When the elbow of a robot arm overruns its travel, one of two cast lugs on it swings against a steel core on the lower arm, and something has to soften that blow from either side. The core is 46 mm wide and 24 mm high with 8 mm corners, stands 17 mm proud of the arm's face, and has its centre 102 mm from the elbow's axis. The lugs reach from 86 to 120 mm from that axis and to within 3 mm of the arm's face; in normal work they come no nearer than 45 mm to the core's middle, and they must be met before 42 mm, while the elbow itself sweeps everything within 80 mm of the axis. The drive pushes with up to 610 N m and a full-speed hit brings about 90 J more, in a dusty welding shop; 400 a year.

One rubber ring round the core serves both directions. I cut it by water jet from 15 mm NBR sheet of 90 Shore A, which a laser would char, as its outline is flat and 400 a year don't pay for a mould.

- **Length:** 86 mm puts each end 43 mm from the middle, between the 45 mm that must stay free and the 42 mm limit. It leaves 20 mm of rubber to squeeze at each end of the core.
- **Height:** 32 mm, so the lugs cover the whole end. Above and below the core only 4 mm remain, which merely hold the ring together.
- **Hole:** 0.03 mm larger than the core all round, for adhesive.

The drive's push is 610/0.102 = 6 kN. With the ring 2 mm off the arm's face, a lug covers 14 of its 15 mm, so the pressure is at least 6,000/(32×14) = 13 MPa, and higher until the rounded corners are pressed flat. The core backs only 24 mm of the height, so there it is 6,000/(24×15) = 17 MPa. With a modulus of about 20 MPa, the 24×15 mm of rubber that the core backs resists with some 8 kN when it is half closed, and has taken about 30 J by then. The hit and the drive's push over those 10 mm bring 90 + 6×10 = 150 J, so a full-speed hit crushes the ring well past half, and it must be replaced after one. How far the ring closes in a full-speed hit has to be tested, and also whether lugs and core stand the force.

The part in OpenSCAD (millimetres):

```openscad
// J3 stop buffer. The origin is at the core's centre, on the ring's face toward the arm, 2 mm off the arm's face.
//
// z points away from the arm, and y to the elbow's axis. ARM_NEAR and J3_BUFFER_Y are places along the elbow's axis, counted toward the arm.

$fn = 96;
eps = 0.01;

BOND = 0.03;  // all round the hole, for adhesive
ARM_NEAR = 55;
J3_BUFFER = [86, 32];
J3_BUFFER_Y = [38, 53];
J3_CORE = [46, 24];
J3_CORE_SUNK = 3;

J3_CORE_HEIGHT = ARM_NEAR + J3_CORE_SUNK - J3_BUFFER_Y[0];

module panel(size, radius, grow = 0) {
    offset(r = radius + grow)
        square([size[0] - 2 * radius, size[1] - 2 * radius], center = true);
}

difference() {
    linear_extrude(height = J3_BUFFER_Y[1] - J3_BUFFER_Y[0])
        panel(J3_BUFFER, 5);
    translate([0, 0, -eps])
        linear_extrude(height = J3_CORE_HEIGHT + eps)
            panel(J3_CORE, 8, BOND);
}
```
